Two of these make a lifting propeller that turns counter-clockwise seen from above, hovers at 1,900 rpm and reaches 3,100 rpm at full thrust, where each must lift 103 N. The datum is the middle of a bronze bush, 18 mm outside and 16 mm long, that turns on a vertical pin 47 mm from the rotor's axis, between nylon washers of 20 mm diameter; the blade is fixed to this bush and swings back on it for packing. The motor's top lies 16 mm below the datum, and the next rotor, with an equal propeller, has its axis 1,068 mm away. Power in hover matters more than anything else. Users will nick it on gravel and leave it in the sun and rain, so it is also a spare part, on top of 1,200 a year.

Low hover power wants the longest blade that fits. The tip lies 461 mm from the pin, so the propeller spans 1,016 mm and keeps about 50 mm from its neighbour. The chord narrows from 95 mm near the root to 25 mm at the tip, with 5% camber.

As a spare, it has to be cheap and repeatable: glass-filled nylon, moulded round the bush. It weighs 0.14 kg and pulls 0.14 × 0.233 × 325² = 3.4 kN. The eye, 27 mm across and 16 mm high, has 9 × 16 mm² beside the bush, or 24 MPa on average and about twice that at the bore. The bare neck just outside the eye is about 5 mm thick and has some 140 mm², which would carry 25 MPa as well. A sharp corner at the eye could raise that about threefold and start a crack that throws the blade. So the neck thickens toward the eye and meets it above and below in a fillet of 3 mm radius, which then slopes at 15° into the blade's faces. Both edges of the neck are filled out too, so that they run into the eye's sides at less than 20°.

The blade rises 12 mm toward the tip, so its pull works against the bending from lift.

Flutter sets the section. Thickness is 5.8 mm over most of the length and gathered toward the leading edge, which moves the mass forward. Flutter is estimated at 3,900 rpm in moist nylon but 3,250 when it is also warm. That margin is thin and needs a spin test.

CAD program (build123d, mm):

```python
"""Blade. For a rotor that turns counter-clockwise from above."""

from build123d import *

ROOT_D = 27
ROOT_T = 16
ROOT_DRAFT = 1
ROOT_BUSH_D = 18
ROOT_FILLET = 3  # a sharp corner between neck and eye would start a crack
HAUNCH_PLAN = [(1, -13.3), (27, -18.8), (27, 15.4), (1, 13.3)]
HAUNCH_WASTE = [(13.25, 8), (13.25, 4.1), (26, 0.7), (26, 0.3), (13.25, -3.1), (13.25, -8), (34, -8), (34, 8)]  # radius from the pin and height of what is cut off the haunch
BLADE = [
    (6, 11.8, 0, -11.8, 0, 5),
    (20, 16, 1, -19, 0, 5.2),
    (40, 19, 4.5, -40, -2, 5.8),
    (60, 21, 6.5, -68, -5, 5.8),
    (70, 21, 7, -74, -5.5, 5.8),
    (85, 21, 7.5, -72, -5, 5.8),
    (150, 18, 9, -63, -2.5, 5.8),
    (250, 13, 11, -51, 1.5, 5.8),
    (350, 8, 13, -39, 5.5, 5.8),
    (440, 3, 14, -28, 10, 4.4),
    (461, 1, 14, -24, 11, 2.8),
]
BLADE_FORM = [(0, 0), (0.04, 0.7), (0.12, 0.96), (0.28, 0.98), (0.5, 0.68), (0.75, 0.14), (1, 0)]  # thickness along the chord: a heavy nose keeps flutter off
BLADE_EDGE, NECK_EDGE = 0.9, 4.4  # the edges grow blunt toward the eye
CAMBER, CAMBER_RUN = 0.05, 55  # share of the chord, and the length from the root over which it grows


def drill_through(d, length=1000):
    Cylinder(d / 2, length, mode=Mode.SUBTRACT)


def blade_stations():
    """BLADE with further stations between the far ones, so that the loft runs true."""
    rows = []
    for a, b in zip(BLADE, BLADE[1:]):
        count = max(round((b[0] - a[0]) / 22), 1)
        rows += [[p + (q - p) * i / count for p, q in zip(a, b)] for i in range(count)]
    return rows + [BLADE[-1]]


def blade_line(station, face, hand):
    """Points from the leading to the trailing edge on the back (face 1), the mean line (0) or the belly (-1)."""
    x, y0, z0, y1, z1, thick = station
    grown = min(max(x - BLADE[0][0], 0) / CAMBER_RUN, 1)
    camber, edge = CAMBER * (y0 - y1) * grown, NECK_EDGE + (BLADE_EDGE - NECK_EDGE) * grown
    return [Vector(x, hand * (y0 + (y1 - y0) * t), z0 + (z1 - z0) * t + camber * 4 * t * (1 - t) + face * (edge + (thick - edge) * f) / 2) for t, f in BLADE_FORM]


def blade_section(station, hand):
    back, belly = blade_line(station, 1, hand), blade_line(station, -1, hand)
    steps = [0, 0.055, 0.135, 0.29, 0.51, 0.76, 1]
    return Wire([Edge.make_spline(back, parameters=steps), Edge.make_line(back[-1], belly[-1]), Edge.make_spline(belly, parameters=steps), Edge.make_line(belly[0], back[0])])


def neck_haunch():
    """Leads the neck into the eye with a fillet above and below, and runs out into the blade's faces."""
    with BuildPart() as haunch:
        with BuildSketch():
            Polygon(*HAUNCH_PLAN, align=None)
        extrude(amount=ROOT_T / 2 - 1, taper=ROOT_DRAFT)
        mirror(about=Plane.XY)
        with BuildSketch(Plane.XZ) as waste:
            Polygon(*HAUNCH_WASTE, align=None)
            fillet(waste.vertices().filter_by(lambda v: v.X < 20 and abs(v.Y) < 5), ROOT_FILLET)
        revolve(axis=Axis.Z, mode=Mode.SUBTRACT)
    return haunch.part


with BuildPart() as blade:
    add(Solid.make_loft([blade_section(station, 1) for station in blade_stations()]))
    with BuildSketch():
        Circle(ROOT_D / 2)
    extrude(amount=ROOT_T / 2, both=True, taper=ROOT_DRAFT)
    add(neck_haunch())
    drill_through(ROOT_BUSH_D)

result = blade.part
```
